A welding robot's wrist body hangs on the bend drive and carries the hollow twist axis; the two axes cross at the datum. The bend drive's face is 37 mm to the right, with a 78 mm pilot and eight M5 threads on 64 mm. A 36 mm cable sleeve runs along the twist axis. The twist bearing, 50 × 66 × 8, starts 185.2 mm ahead, followed by a 102 mm gear and an end cover seated at 208. The twist motor's axis is 60 mm to the right; its gearbox face, at 188, has a 23 mm pilot and four M3 on 30 mm, and the 40 mm square motor reaches back to 64. Two 6 mm leads come to it along the bend axis. Peaks are 96 N m in bend and 30 in twist. From 71 mm on, the body must pass a 180 mm square opening. 300 a year.

The sleeve fills 18 mm to each side of the twist axis, and the drive begins at 37. What is left for the link is a tongue 17 mm thick at the drive and 19 round it, with 2 mm to spare beside the sleeve. It is about 88 mm wide, so 96 N m stresses it by less than 10 MPa. Sideways it is less stiff; that is the price of a wrist held from one side.

Further on, the tongue becomes the floor of a trough 64 mm wide, with 12 mm side walls, that holds the motor. The end is a ring of 65 mm radius, widened toward the pinion. The body measures 153 × 130 mm there.

A sand casting in A356 gives this shape at low weight, with a core through the ring; the motor's trough is milled from the solid, and milling finishes the joint faces and the bores. The bearing seat is 7.8 mm deep, so the ring stands 0.2 proud and can be clamped. The leads lie in a groove in the tongue, below the sleeve's path.

CAD program (build123d, mm):

```python
"""Wrist body."""

import functools
import math
from collections import namedtuple
from build123d import *

Holes = namedtuple("Holes", "way at points d depth kind seat drilled pitch tip", defaults=("through", None, None, None, None))  # kind: through, drill, tap, tap through, ream; seat: counterbore (d, depth); drilled: a deeper pilot hole
Slanted = namedtuple("Slanted", "place holes")  # holes that are given in a frame of their own
Bore = namedtuple("Bore", "way at centre steps fits", defaults=((0,),))  # steps: (d, depth), widest first; fits: the steps that are H7; the mouth has a lead-in
Flat = namedtuple("Flat", "way at outline high")  # a machined face or pocket floor, cleared so high
Gland = namedtuple("Gland", "way at centre bore")  # a groove in a face, for an O-ring of that bore
Gear = namedtuple("Gear", "module teeth backlash")
Wave = namedtuple("Wave", "flange_d flange_t body_d depth out_d out_z in_d in_z shaft bore m holes out_m out_holes in_m in_holes")


def ring(count, pcd, start=0.0, centre=(0, 0)):
    return [polar(pcd / 2, start + 360 * k / count, centre) for k in range(count)]


def polar(radius, angle, centre=(0, 0)):
    return centre[0] + radius * math.cos(math.radians(angle)), centre[1] + radius * math.sin(math.radians(angle))


def oblong(u0, u1, v0, v1, radius):
    return [(u0 + radius, v0 + radius, radius), (u1 - radius, v0 + radius, radius), (u1 - radius, v1 - radius, radius), (u0 + radius, v1 - radius, radius)]


def notch(way, mouth, depth, radius, angle, centre=(0, 0), length=12):
    """A zero mark: a slot from that radius outward. The two at a joint line up at its zero."""
    return Flat(way, mouth - depth * (1 if way[0] == "+" else -1), [(*polar(radius + NOTCH_W / 2 + out, angle, centre), NOTCH_W / 2) for out in (0, length)], depth + 2)


DRAFT = 1.5
STOCK = 3  # on cast faces that are machined
LEAD_IN = 0.8
DOWEL_PRESS = 0.02  # off the hole that keeps the pin
PITCH = {3: 0.5, 4: 0.7, 5: 0.8, 6: 1.0, 8: 1.25, 10: 1.5, 12: 1.75, 16: 2.0}
TAP_DRILL = {3: 2.5, 4: 3.3, 5: 4.2, 6: 5.0, 8: 6.8, 10: 8.5, 12: 10.2, 16: 14.0}
CLEAR = {3: 3.4, 4: 4.5, 5: 5.5, 6: 6.6, 8: 9.0, 10: 11.0, 16: 18.0}
WASHER = {4: (4.3, 9, 0.8), 5: (5.3, 10, 1), 6: (6.4, 12, 1.6), 8: (8.4, 16, 1.6), 10: (10.5, 20, 2), 16: (17, 30, 3)}  # ISO 7089
DRILL_POINT = 140
CORD, GLAND_W, GLAND_DEPTH = 2, 2.7, 1.5  # face O-rings are squeezed 25%
GASKET_T, GASKET_SQUEEZE = 1, 0.15
NOTCH_W = 6
J5_REDUCER = Wave(110, 8, 88, 12, 78, 17, 32, 15, 34, 20, 4, ring(12, 100, 15), 5, ring(8, 64), 3, ring(4, 26, 45))
GEARHEAD_PILOT = 23
GEARHEAD_PCD = 30
ROOT_SIDE = -54
J5_OUT = ROOT_SIDE + J5_REDUCER.out_z
WRIST_FACE, WRIST_INNER, WRIST_OUTER, WRIST_W, WRIST_STEP = J5_OUT - 2, -20, -83, 88, 62
WRIST_PLAN = [(4, -36, 6), (52, -49, -7), (65, -80, 6), (200, -80, 6), (200, -37, 6), (156, 9, -40), (108, -37, 20), (4, -23, 6)]  # as cast, seen from above
WRIST_BOSS_R, WRIST_RIB, WRIST_RIB_H = 54, oblong(135, 145, -80, -46, 4), 6
RING_REAR, RING_FRONT, RING_LIP_X, RING_LIP_Y = 178, 209, 198.5, -88  # the lip widens the gasket's land beside the pinion
RING_FACE = RING_FRONT - GASKET_T + GASKET_SQUEEZE
RING = [(0, 0, 65), (-81, 37, 8), (-81, -37, 8)]
J6_PINION, J6_WHEEL = Gear(1, 20, 0.04), Gear(1, 100, 0.04)
J6_MOTOR_AT = (-J6_PINION.module * (J6_PINION.teeth + J6_WHEEL.teeth) / 2, 0)
GEARHEAD_X, GEAR_FLOOR, J6_BEARING = 188, 193, (50, 66, 8)
BEARING_NIP = 0.2  # each ring stands so far proud, so that its clamp bears on it
J6_BEARING_TOP = GEAR_FLOOR + BEARING_NIP
J6_BEARING_X = J6_BEARING_TOP - J6_BEARING[2]
RETAINER_SCREWS = ring(6, 77, 30)
END_COVER_SCREWS = [*(polar(59, a) for a in range(-120, 121, 40)), *((y, side * z) for y, z in ((-64, 41), (-81, 16)) for side in (-1, 1))]
END_COVER_DOWELS, END_COVER_DOWEL = [polar(59, a) for a in (20, 215)], (3, 10)  # centre the seal
WRIST_CHANNEL = 64
WRIST_COVER_SCREWS = [(x, z) for x in (76, 124, 172) for z in (-37.5, 37.5)]
WRIST_SIDE = Flat("-Y", WRIST_OUTER, oblong(30, RING_LIP_X, -70, 70, 10), 8)
WRIST_SEAT = Flat("-Y", WRIST_FACE, oblong(-62, WRIST_STEP, -66, 66, 10), 50)
WRIST_ROOM = Flat("-Y", WRIST_FACE, oblong(40, GEARHEAD_X, -WRIST_CHANNEL / 2, WRIST_CHANNEL / 2, 9), 46)
WRIST_BACK = Flat("+Y", WRIST_INNER, oblong(-62, 140, -66, 66, 10), 8)
WRIST_END = Flat("+X", RING_FACE, oblong(-100, 80, -80, 80, 10), 8)
LINER_FLANGE = (42.1, 2)
LINER_PRESS = 0.1
WRIST_PILOT = Bore("-Y", WRIST_FACE, (0, 0), [(J5_REDUCER.out_d, 2), (LINER_FLANGE[0] - LINER_PRESS, 2 + LINER_FLANGE[1]), (17, WRIST_INNER - WRIST_FACE + 1)])
WRIST_ZERO = notch("+Y", WRIST_INNER, 3, 46, 180)
WRIST_BOLTS = Holes("+Y", WRIST_INNER, J5_REDUCER.out_holes, CLEAR[5], WRIST_INNER - J5_OUT, seat=(WASHER[5][1] + 0.4, 9.5))
LEAD_WAY_ANGLE = -22.5
LEAD_WAY_W = 12.4
LEAD_WAY_KNEE, LEAD_WAY_SLOT, LEAD_WAY_END = polar(66, LEAD_WAY_ANGLE), (68, -25), (94, -25)
LEAD_WAY = [Flat("+Y", WRIST_FACE - 0.5, [(*LEAD_WAY_SLOT, 7), (*LEAD_WAY_END, 7)], 21),
            *(Flat("+Y", WRIST_INNER - 11, [(*end, LEAD_WAY_W / 2), (*LEAD_WAY_KNEE, LEAD_WAY_W / 2)], 13) for end in ((0, 0), LEAD_WAY_SLOT))]
LEAD_COVER_SCREWS = [polar(-15, LEAD_WAY_ANGLE), (107, -25)]
LEAD_COVER = [(*LEAD_COVER_SCREWS[0], 5), (0, 0, 10.5), (*LEAD_WAY_KNEE, 8.5), (*LEAD_COVER_SCREWS[1], 8.5), (68, 13.5, -30), (0, 0, 10.5)]
LEAD_COVER_SEAT = Flat("+Y", WRIST_INNER - 3, [(u, v, r + 0.5) for u, v, r in LEAD_COVER], 4)
LEAD_COVER_TAPS = Holes("+Y", LEAD_COVER_SEAT.at, LEAD_COVER_SCREWS, 3, 7, "tap")
WRIST_COVER_TAPS = Holes("-Y", WRIST_OUTER, WRIST_COVER_SCREWS, 4, 9, "tap")
WRIST_GEAR_ROOM = Bore("+X", RING_FACE, (0, 0), [(106, RING_FACE - GEAR_FLOOR), (J6_BEARING[1], RING_FACE - J6_BEARING_X), (60, RING_FACE - RING_REAR + 4)], (1,))
WRIST_PINION_ROOM = Bore("+X", RING_FACE, J6_MOTOR_AT, [(38, RING_FACE - GEAR_FLOOR), (GEARHEAD_PILOT, RING_FACE - GEARHEAD_X + 1)], (1,))
WRIST_END_HOLES = [Holes("+X", GEAR_FLOOR, ring(4, GEARHEAD_PCD, 45, J6_MOTOR_AT), CLEAR[3], 5), Holes("+X", GEAR_FLOOR, RETAINER_SCREWS, 3, 8, "tap"), Holes("+X", RING_FACE, END_COVER_SCREWS, 3, 7, "tap"),
                   Holes("+X", RING_FACE, END_COVER_DOWELS, END_COVER_DOWEL[0] - DOWEL_PRESS, 5, "ream")]
WRIST_VENT = Holes("+X", GEAR_FLOOR, [(47, 0)], 6, GEAR_FLOOR - RING_REAR + 1, "tap through")  # uppermost while the torch points down
WAY = {"+X": Vector(1, 0, 0), "-X": Vector(-1, 0, 0), "+Y": Vector(0, 1, 0), "-Y": Vector(0, -1, 0), "+Z": Vector(0, 0, 1), "-Z": Vector(0, 0, -1)}


def sign(way):
    return 1 if way[0] == "+" else -1


def point(way, at, uv):
    return Vector(*{"X": (at, *uv[:2]), "Y": (uv[0], at, uv[1]), "Z": (*uv[:2], at)}[way[-1]])


def seat(way, at=0.0, uv=(0, 0), turn=0.0):
    """The place of a piece whose z axis looks along way."""
    return Location(Plane(point(way, at, uv), x_dir=(0, 1, 0) if way[1] == "X" else (1, 0, 0), z_dir=WAY[way])) * Rot(0, 0, turn)


def arcs(outline, inset=0.0):
    """For each circle of an outline: where the band meets it, passes it and leaves it, its radius and the angle that it turns."""
    circles = [(u, v, r - inset) for u, v, r in outline]
    normals = [math.degrees(math.atan2(b[1] - a[1], b[0] - a[0]) - math.acos((a[2] - b[2]) / math.dist(a[:2], b[:2]))) for a, b in zip(circles, circles[1:] + circles[:1])]
    found = []
    for k, (u, v, r) in enumerate(circles):
        sweep = (normals[k] - normals[k - 1]) % 360 - (360 if outline[k][2] < 0 else 0)
        found.append((*(polar(r, normals[k - 1] + sweep * share, (u, v)) for share in (0, 0.5, 1)), r, sweep))
    return found


def band(way, at, outline, inset=0.0):
    """The face inside an outline."""
    if len(outline) == 1:
        return Face(Wire.make_circle(outline[0][2] - inset, Plane(seat(way, at, outline[0]))))
    corners = [[point(way, at, p) for p in corner[:3]] for corner in arcs(outline, inset)]
    edges = [edge for a, b in zip(corners, corners[1:] + corners[:1]) for edge in (Edge.make_three_point_arc(*a), Edge.make_line(a[2], b[0]))]
    face = Face(Wire(edges))
    return face if face.normal_at().dot(WAY[way]) > 0 else -face


def prism(way, start, end, outline, inset=0.0):
    return Solid.extrude(band(way, start, outline, inset), WAY[way] * sign(way) * (end - start))


def pad(way, start, end, outline, inset=0.0, edge=0.0, draft=DRAFT):
    """A boss or pocket that narrows by its draft from start to end, with a round edge there."""
    solid = Solid.extrude_taper(band(way, start, outline, inset), WAY[way] * abs(end - start), draft)
    return solid.fillet(edge, max(solid.faces(), key=lambda face: face.center().dot(WAY[way])).edges()) if edge else solid


def both_ways(axis, parting, low, high, outline, inset=0.0, edge=0.0):
    """A boss with draft to both sides of the parting."""
    return [pad("-" + axis, parting, low, outline, inset, edge), pad("+" + axis, parting, high, outline, inset, edge)]


def chamfered(profile):
    points = []
    for k, corner in enumerate(profile):
        sides = (profile[k - 1], profile[(k + 1) % len(profile)]) if len(corner) > 2 else ()
        points += [tuple(c + (s - c) * corner[2] / math.dist(side[:2], corner[:2]) for c, s in zip(corner[:2], side)) for side in sides] or [corner]
    return points


def turned(profile):
    """The solid that a (radius, z, chamfer) section sweeps round z."""
    return Solid.revolve(Face(Wire.make_polygon([(r, 0, z) for r, z in chamfered(profile)])), 360, Axis.Z)


def hole_section(holes):
    """A hole from its mouth at z = 0 down. Blind ones are drilled deeper than they are tapped or reamed, and end in the drill's point."""
    r, mouth = holes.d / 2, [(holes.seat[0] / 2, 30), (holes.seat[0] / 2, -holes.seat[1]), (holes.d / 2, -holes.seat[1])] if holes.seat else [(holes.d / 2, 1)]
    if holes.kind.endswith("through"):
        return [(0, mouth[0][1]), *mouth, (r, -holes.depth - 1.5), (0, -holes.depth - 1.5)]
    core, deep = pilot_hole(holes)
    return list(dict.fromkeys([(0, mouth[0][1]), *mouth, (r, -holes.depth), (core / 2, -holes.depth), (core / 2, -deep), (0, -deep - core / 2 / math.tan(math.radians((holes.tip or DRILL_POINT) / 2)))]))


def pilot_hole(holes):
    """Diameter and depth of the drill."""
    if holes.kind.startswith("tap"):
        return holes.d - holes.pitch if holes.pitch else TAP_DRILL[holes.d], holes.drilled or holes.depth + 2 * PITCH[holes.d]
    return (round(holes.d - 0.2, 1), holes.drilled or holes.depth + 1) if holes.kind.startswith("ream") else (holes.d, holes.depth)


def bore_section(bore):
    tops, r = [LEAD_IN] + [depth for _, depth in bore.steps], bore.steps[0][0] / 2
    return [(0, STOCK + 3), (r + LEAD_IN, STOCK + 3), (r + LEAD_IN, 0), *(p for (d, depth), top in zip(bore.steps, tops) for p in ((d / 2, -top), (d / 2, -depth))), (0, -tops[-1])]


def machine(*features):
    """Cuts faces, grooves, bores and holes in the part that is being built."""
    for feature in features:
        if isinstance(feature, Flat):
            add(prism(feature.way, feature.at, feature.at + sign(feature.way) * feature.high, feature.outline), mode=Mode.SUBTRACT)
        elif isinstance(feature, Gland):
            inner, outer = ((feature.bore + CORD + side * GLAND_W) / 2 for side in (-1, 1))
            add(seat(feature.way, feature.at, feature.centre) * turned([(inner, -GLAND_DEPTH), (outer, -GLAND_DEPTH), (outer, 1), (inner, 1)]), mode=Mode.SUBTRACT)
        elif isinstance(feature, Bore):
            add(seat(feature.way, feature.at, feature.centre) * turned(bore_section(feature)), mode=Mode.SUBTRACT)
        else:
            place, holes = feature if isinstance(feature, Slanted) else (Location(), feature)
            with Locations(*(place * seat(holes.way, holes.at, p) for p in holes.points)):
                add(turned(hole_section(holes)), mode=Mode.SUBTRACT)


@functools.cache
def wrist_body_blank():
    with BuildPart() as boss:
        add(prism("+Y", -50, -10, [(0, 0, WRIST_BOSS_R)]))
        add(Part() + both_ways("Z", 0, -58, 58, oblong(-64, 64, WRIST_FACE - STOCK - 0.5, WRIST_INNER + STOCK + 0.5, 5)), mode=Mode.INTERSECT)
    with BuildPart() as blank:
        add(prism("+X", RING_REAR - 5, RING_FRONT + 8, RING))
        add(Part() + both_ways("Z", 0, -70, 70, oblong(RING_REAR - 1, RING_FRONT + STOCK + 1, RING_LIP_Y, 80, 3)), mode=Mode.INTERSECT)
        add(both_ways("Z", 0, -WRIST_W / 2, WRIST_W / 2, WRIST_PLAN, edge=3))
        add(pad("-Z", 4 - WRIST_W / 2, -WRIST_W / 2 - WRIST_RIB_H, WRIST_RIB, edge=2))
        add(boss.part)
    return blank.part


@functools.cache
def wrist_body_room(print_l=0.0):
    return prism("+X", RING_REAR - 2 - print_l, RING_FRONT + STOCK + 2 + print_l, [(0, 0, 27)])


with BuildPart() as wrist:
    add(wrist_body_blank())
    add(wrist_body_room(), mode=Mode.SUBTRACT)
    machine(WRIST_SIDE, WRIST_SEAT, WRIST_ROOM, WRIST_BACK, WRIST_END, WRIST_PILOT, WRIST_ZERO, WRIST_GEAR_ROOM, WRIST_PINION_ROOM)
    machine(WRIST_BOLTS, LEAD_COVER_SEAT, *LEAD_WAY, LEAD_COVER_TAPS, WRIST_COVER_TAPS, *WRIST_END_HOLES, WRIST_VENT)

result = wrist.part
```
